A robot's hollow head is split into a face half and a rear half, which meet in an upright plane. The face is taken off now and then to reach the lamps, and must find its place again with the edges flush. Design the piece that lines up the two along the whole joint. It stays with the rear half.

Both shells are 2.5 mm thick. In the joint plane the head's outside is 91 mm wide at its lower end, 1,384 mm above the floor, 154 mm at 1,450 and 188 mm at 1,536. A dome closes it at 1,640 mm. The neck tube and lamp wiring pass up the middle, so keep to the wall. Allow 0.1 mm between your part and the shells. Loads are only those of handling. 200 a year.

Lining up the whole joint calls for one hoop, from one side of the neck over the crown and down the other side. A single piece cannot step or gap as separate tabs would.

It reaches 10 mm into each half. The rear 10 mm is bonded; the front 10 mm stays free as a lip over which the face slides. The outside follows the shells' inner surface with 0.1 mm of room, which serves as the adhesive's gap behind and as sliding play in front.

At 2 mm thick it leaves the middle of the head open for tube and wiring, and can spring a little when the face is pushed on.

The hoop is about 183 mm wide and 253 mm high, and curved in both directions. Sintering makes it without a tool, and PA12 is tough enough for a lip that is used again at each repair.

The part in build123d (millimetres):

```python
"""Head strip. It is bonded into the back of the head, from the neck over the crown; the face slides over it, and can be taken off again."""

import math
from bisect import bisect
from functools import cache
from itertools import accumulate, pairwise
from build123d import *

GLUE = 0.1
LAP_T = 2
HEIGHT, HEAD_WALL, HEAD_SPLIT, HEAD_FOOT = 1640, 2.5, 122, 1384
HEAD = [(1370, 45, 70, 162, 2), (1394, 46, 68, 164, 2), (1408, 52, 58, 170, 2), (1425, 64, 46, 183, 2.1), (1450, 77, 36, 202, 2.2), (1478, 87, 29, 217, 2.3), (1506, 92, 26, 226, 2.3),
        (1536, 94, 26, 228, 2.3)]
HEAD_LAP = 10


def blend(rows, marks, s):
    """The row at s, on curves that pass through the given rows at their marks and never overshoot them."""
    steps = [b - a for a, b in pairwise(marks)]
    rates = [[(v - u) / h for u, v in zip(a, b)] for (a, b), h in zip(pairwise(rows), steps)]
    slopes = [rates[0], *([2 * p * q / (p + q) if p * q > 0 else 0 for p, q in zip(a, b)] for a, b in pairwise(rates)), rates[-1]]
    k = min(max(bisect(marks, s) - 1, 0), len(steps) - 1)
    t, h = (s - marks[k]) / steps[k], steps[k]
    return [(1 + 2 * t) * (1 - t) ** 2 * a + t * (1 - t) ** 2 * h * p + t * t * (3 - 2 * t) * b + t * t * (t - 1) * h * q
            for a, b, p, q in zip(rows[k], rows[k + 1], slopes[k], slopes[k + 1])]


def even(rows, count, sizes=4):
    """count rows at even steps; the first few numbers of a row measure the step."""
    marks = [0, *accumulate(math.dist(a[:sizes], b[:sizes]) for a, b in pairwise(rows))]
    return [blend(rows, marks, marks[-1] * k / (count - 1)) for k in range(count)]


def oval(turn, full):
    """A point of the unit oval of that fullness."""
    c, s = math.cos(turn), math.sin(turn)
    r = (abs(c) ** full + abs(s) ** full) ** (-1 / full)
    return r * c, r * s


def level_ring(z, half, front, rear, full_front, full_rear, mid, count=32):
    """A level section."""
    turns = [math.pi / 4 + 2 * math.pi * k / count for k in range(count)]
    spots = [oval(t, full_rear if math.sin(t) > 0 else full_front) for t in turns]
    return [Vector(half * c, mid + s * (rear - mid if s > 0 else mid - front), z) for c, s in spots]


def middle(ring):
    return sum(ring, Vector()) / len(ring)


def sunk(rings, depth, closed):
    """The rings moved in by depth, square to their surface; the first and the last stay flat."""
    count, last = len(rings[0]), len(rings) - 1

    def normal(i, k):
        a, b = ((k - 1) % count, (k + 1) % count) if closed else (max(k - 1, 0), min(k + 1, count - 1))
        return (rings[i][b] - rings[i][a]).cross(rings[min(i + 1, last)][k] - rings[max(i - 1, 0)][k]).normalized()

    way = depth * math.copysign(1, normal(last // 2, count // 2).dot(middle(rings[last // 2]) - rings[last // 2][count // 2]))
    out = [[p + normal(i, k) * way for k, p in enumerate(ring)] for i, ring in enumerate(rings)]
    for i in (0, last):
        centre, level = middle(rings[i]), middle(out[i])
        flat = (rings[i][0] - centre).cross(rings[i][count // 4] - centre).normalized()
        out[i] = [p - flat * (p - level).dot(flat) for p in out[i]]
    return out


def hull(rings, depth=0, closed=True, span=0):
    """A smooth solid through the rings, or the one that lies depth inside it. An open ring is shut by a straight line.
    A body with sharp bends is lofted in lengths of span rings."""
    wires = []
    for ring in sunk(rings, depth, closed) if depth else rings:
        if closed:
            step, twice = len(ring) // 4, ring * 2
            way = [(twice[k + 1] - twice[k - 1]) * (2 / 3) - (twice[k + 2] - twice[k - 2]) / 12 for k in range(0, len(ring) + 1, step)]
            wires.append(Wire([Edge.make_spline(twice[q * step:(q + 1) * step + 1], way[q:q + 2], parameters=list(range(step + 1)), scale=False) for q in range(4)]))
        else:
            wires.append(Wire([Edge.make_spline(ring, parameters=list(range(len(ring)))), Edge.make_line(ring[-1], ring[0])]))
    if not span:
        return Solid.make_loft(wires)
    sides = [face for k in range(0, len(wires) - 1, span) for face in Shell.make_loft(wires[k:k + span + 1]).faces()]
    return Solid(Shell([Face(wires[0]), *sides, Face(wires[-1])]))


@cache
def head_body(depth=0):
    brow, half, front, rear, full = HEAD[-1]
    dome = [(brow + (HEIGHT - brow) * s, half * c, HEAD_SPLIT + (front - HEAD_SPLIT) * c, HEAD_SPLIT + (rear - HEAD_SPLIT) * c, 2 + (full - 2) * c * c)
            for c, s in ((math.cos(math.radians(a)), math.sin(math.radians(a))) for a in (*range(10, 90, 10), 85, 88.5))]
    return hull([level_ring(*row, 2, HEAD_SPLIT, count=24) for row in even(HEAD + dome, 44)], depth)


def block(x0, x1, y0, y1, z0, z1):
    return Solid.make_box(x1 - x0, y1 - y0, z1 - z0, Plane((x0, y0, z0)))


with BuildPart() as strip:
    add(head_body(HEAD_WALL + GLUE) & block(-120, 120, HEAD_SPLIT - HEAD_LAP, HEAD_SPLIT + HEAD_LAP, HEAD_FOOT, HEIGHT))
    add(head_body(HEAD_WALL + GLUE + LAP_T), mode=Mode.SUBTRACT)

result = strip.part
```
